This frame carries a whole bench plate reader, up to 13 kg, inside a slide-on cover 302 mm wide with its roof at z 201.5 (x from the middle, y from the front, z from the bench, in mm). Fixed to it are feet (x ±104, y 75 and 325), the moulded front (y 26), a chamber hood (x ±120, y 45 and 340), two heater boxes, the rear inlet and fan, a belt motor needing 7 mm of slide, and, on 3 mm dowels, the drawer's bed (x 74, y 71 and 351) and the read head's post (x -101.1 and -59.1, y 177.5). The drawer, 118 wide about x -26.5, carries plates out between z 61 and 81, needs a lug that reaches x -91.5 stopped at y 28, and takes 20 N on its nose, 173 ahead of the bed; 1,000 frames are needed a year.

Front, drawer, read head and rear connections have to stay in line under a cover that slides over them. One 2 mm aluminium sheet, laser cut and bent twice to a U, makes floor, front wall and rear panel, and leaves top and sides open for assembly. Before holes it weighs 424 cm³ x 2.7 = 1.1 kg; steel of that gauge would take 3.3 kg of the 13. The walls are 301.4 mm wide, so the cover passes with 0.3 mm a side.

The 124.6 x 24 mm port clears the drawer by 3.3 mm a side and the plate's top by 2 mm. Its left edge, at x = -88.8, leaves 2.7 mm of wall to catch the lug.

Dowel holes are reamed to 3.02 mm, because bed and post must keep their places. Two round holes would leave a 3 mm dowel 0.02 mm of play, so the bed wouldn't go on if its pitch of 280 mm and the floor's differed by more than 0.02 mm, which sheet work can't promise. The holes at y 351 and x -59.1 are therefore milled slots 3.02 mm wide and 3.5 mm long, lengthwise toward the round hole of their pair; they let the pitches differ by (3.5 - 3) / 2 + 0.01 = 0.26 mm either way. Two more slots let the motor slide 7 mm to tension the belt. Whether the floor bears the drawer's 20 x 0.173 = 3.5 N m at the bed's front end is to be tested.

The part in FreeCAD (millimetres):

```python
"""Chassis."""

import FreeCAD as App
import Part
from FreeCAD import Vector


def span(size, middle=0):
    return middle - size / 2, middle + size / 2


WIDTH, DEPTH, HEIGHT = 305, 414, 203
SEAM = 26
TOP_R = 6
LOW_R = 16
SHEET, THIN, BEND_R, FIT = 2, 1.5, 2, 0.3
FOOT_H = 20
FLOOR = FOOT_H + SHEET
FRONT = SEAM + SHEET
BACK = DEPTH - 4
FLOOR_X = 136
DECK = 127
LABEL_Z = 176.5
KEY_X = 102
M3 = 3.4
M4 = 4.5
DOWEL_SLIP = 3.02
DOWEL_SLOT = 3.5  # overall length
CLINCH = {3: (4.2, 6.3, 1.5), 5: (6.4, 8.7, 2)}  # shank, body, height
PORT_X = -26.5
PORT_Z = 71
PORT_W = 124.6
PORT_H = 24
PORT_R = 3
WELL_X = 38
CUVETTE_Y = 55
POCKET = 12.8
POCKET_CORNERS = [(x, y) for x in span(POCKET - 2) for y in span(POCKET - 2)]
DRAIN_Y = POCKET_CORNERS[-1][1]
HOSE_D = 8
HOSE_X = 120.5
NEST_Y = 150
OUT = 154
IN = 126
NEST_W = 86.2
PLATE_W = 85.48
AIR_Y = 8
SLIDER_Y = 225
SLIDER_L = 44
BED_X = (41, 81)
SEAT = 1
BLOCK_T = 16
BLOCK_Y = SLIDER_Y - (SLIDER_L + BLOCK_T) / 2 - OUT, SLIDER_Y + (SLIDER_L + BLOCK_T) / 2 + IN
GUIDE_Y = sum(BLOCK_Y) / 2
LOCK_X = 75
SLACK = (-5, 2)
READ_X = PORT_X + (NEST_W - PLATE_W) / 2
READ_Y = NEST_Y + AIR_Y
FORK_T = 16
REBATE = 2.5
CROSS_X = -54
RAIL_H = 10
POST_T = 10
PCB = 1.6
BOX_W = 92
BOX_Y = (81, 248)
FAN_PITCH = 50
FAN_X = -82
FAN_Z = 169
INLET_X, INLET_Z, INLET_CUT = -131, 90, (27.5, 47.5)  # IEC C14
EARTH_STUDS = [(-143, 45), (-131, 45)]  # on bare metal, one for the inlet and one for the supply
BOARD_AT = (-69, 329, DECK + 6)
USB_X = 28
GROMMET_D = 25
FEET = [(x, y) for x in (-104, 104) for y in (75, 325)]
COVER_SCREWS = [(x, y) for x in (-131, 131) for y in (60, 380)]
HOOD_SCREWS = [(x, y) for x in (-120, 120) for y in (45, 340)]
BEZEL_SCREWS = [(x, z) for x in (-124, 124) for z in (42, 150)]
BOX_NUTS = [(s * (BOX_W / 2 + 8.5), y) for s, y in ((-1, -36), (-1, 36), (1, -15))]
BOX_SCREWS = [(PORT_X + x, middle + y) for middle in BOX_Y for x, y in BOX_NUTS]
BLOCK_FEET = BED_X[0] + 7, BED_X[1] - 7
BLOCK_SCREWS = [(x, y) for y in BLOCK_Y for x in BLOCK_FEET]
BED_SCREWS, BED_DOWELS = ([(BLOCK_FEET[1], y) for y in span(apart, GUIDE_Y)] for apart in (120, 280))
BRACKET_SCREWS = [(95, 355), (95, 397)]
POST_AT = (READ_X + CROSS_X, READ_Y + FORK_T / 2 - REBATE + RAIL_H - SEAT, FLOOR)
POST_FEET, POST_PINS = ([(x, POST_T / 2) for x in span(apart)] for apart in (26, 42))
POST_SCREWS, POST_DOWELS = ([(POST_AT[0] + x, POST_AT[1] + y) for x, y in places] for places in (POST_FEET, POST_PINS))
FAN_HOLES = [(a * FAN_PITCH / 2, b * FAN_PITCH / 2) for a, b in ((1, 1), (-1, -1), (1, -1), (-1, 1))]
ACROSS = Vector(1, 0, 0)
REAR = Vector(0, 1, 0)
DOWN = Vector(0, 0, -1)


def block(x, y, z):
    """A box between limits."""
    return Part.makeBox(x[1] - x[0], y[1] - y[0], z[1] - z[0], Vector(x[0], y[0], z[0]))


def round_edges(shape, way, radius, z=None):
    """Fillet the edges that run the given way: all of them, or those at height z."""
    edges = [e for e in shape.Edges
             if abs(e.tangentAt(e.FirstParameter).dot(way)) > 0.999
             and (z is None or abs(e.CenterOfMass.z - z) < 1e-6)]
    return shape.makeFillet(radius, edges)


def bore(places, way, d, depth):
    """Round holes that start at places and run the given way."""
    return [Part.makeCylinder(d / 2, depth, Vector(*p), way) for p in places]


def pad(x, z, radius, y):
    """A rounded rectangle between limits, through an upright sheet that starts at y."""
    return round_edges(block(x, (y, y + SHEET), z), REAR, radius)


def slot(a, b, d, way, depth):
    """A slot of width d between two centres, that runs the given way."""
    along = (b - a).normalize() * (d / 2)
    side = way.cross(along)
    outline = [
        Part.LineSegment(a + side, b + side),
        Part.Arc(b + side, b + along, b - side),
        Part.LineSegment(b - side, a - side),
        Part.Arc(a - side, a - along, a + side),
    ]
    return Part.Face(Part.Wire([c.toShape() for c in outline])).extrude(way * depth)


def rear_slot(x, z, length, d):
    """A level slot in the rear panel, by its middle and overall length."""
    a, b = span(length - d, x)
    return slot(Vector(a, BACK, z), Vector(b, BACK, z), d, REAR, SHEET)


drilled = True

# bent sheet
outside = block(span(WIDTH), (SEAM, BACK + SHEET), (FOOT_H, HEIGHT))
outside = round_edges(outside, ACROSS, BEND_R + SHEET, FOOT_H)
inside = block(span(WIDTH), (FRONT, BACK), (FLOOR, HEIGHT))
inside = round_edges(inside, ACROSS, BEND_R, FLOOR)
sheet = outside.cut(inside)

top = HEIGHT - THIN - FIT
walls = block(span(WIDTH - 2 * (THIN + FIT)), (0, DEPTH), (FOOT_H, top))
walls = round_edges(walls, REAR, TOP_R - THIN, top)
walls = round_edges(walls, REAR, LOW_R - THIN, FOOT_H)
for x in (-FLOOR_X - 10, FLOOR_X + 10):
    walls = walls.cut(block(span(20, x), (-1, DEPTH + 1), span(6 * SHEET, FOOT_H)))  # bend reliefs
chassis = sheet.common(walls)

# front
cuts = [
    pad(span(PORT_W, PORT_X), span(PORT_H, PORT_Z), PORT_R, SEAM),
    block(span(2 * WELL_X), (SEAM, FRONT), (HEIGHT - 4, HEIGHT)),
]
cuts += bore([(x, SEAM, z) for x, z in BEZEL_SCREWS], REAR, M3, SHEET)
cuts += bore([(KEY_X, SEAM, LABEL_Z)], REAR, GROMMET_D, SHEET)

# floor
for places, d in ((FEET, CLINCH[5][0]), (COVER_SCREWS, CLINCH[3][0]), (HOOD_SCREWS + BOX_SCREWS, M3), ([(HOSE_X, CUVETTE_Y + DRAIN_Y)], HOSE_D + 0.5),
                  ([*BLOCK_SCREWS, *BED_SCREWS, *POST_SCREWS, (LOCK_X, SLIDER_Y)], M4)):
    cuts += bore([(x, y, FLOOR) for x, y in places], DOWN, d, SHEET)
if drilled:
    for hole, far in (BED_DOWELS, POST_DOWELS):
        cuts += bore([(*hole, FLOOR)], DOWN, DOWEL_SLIP, SHEET)
        # the far dowel's slot points to the round hole and takes up errors of pitch
        middle = Vector(*far, FLOOR)
        reach = (middle - Vector(*hole, FLOOR)).normalize() * ((DOWEL_SLOT - DOWEL_SLIP) / 2)
        cuts.append(slot(middle - reach, middle + reach, DOWEL_SLIP, DOWN, SHEET))
for x, y in BRACKET_SCREWS:
    # for fitting and tensioning the belt
    cuts.append(slot(Vector(x, y + SLACK[0], FLOOR), Vector(x, y + SLACK[1], FLOOR), M3, DOWN, SHEET))

# rear panel
cuts.append(pad(span(INLET_CUT[0], INLET_X), span(INLET_CUT[1], INLET_Z), 1, BACK))
cuts += bore([(x, BACK, z) for x, z in EARTH_STUDS], REAR, 4, SHEET)
cuts.append(pad(span(14, BOARD_AT[0] + USB_X), span(13, BOARD_AT[2] + PCB + 5.5), 1, BACK))  # USB B
cuts += bore([(FAN_X + x, BACK, FAN_Z + z) for x, z in FAN_HOLES[:2]], REAR, M4, SHEET)
for k in range(-3, 4):
    cuts.append(rear_slot(FAN_X, FAN_Z + 7 * k, 56 - 2.5 * k * k, 4))
for k in range(16):
    cuts.append(rear_slot(-INLET_X, 115 + 9 * (k - 7.5), 24, 4))

result = chassis.cut(cuts)
Part.show(result)
```
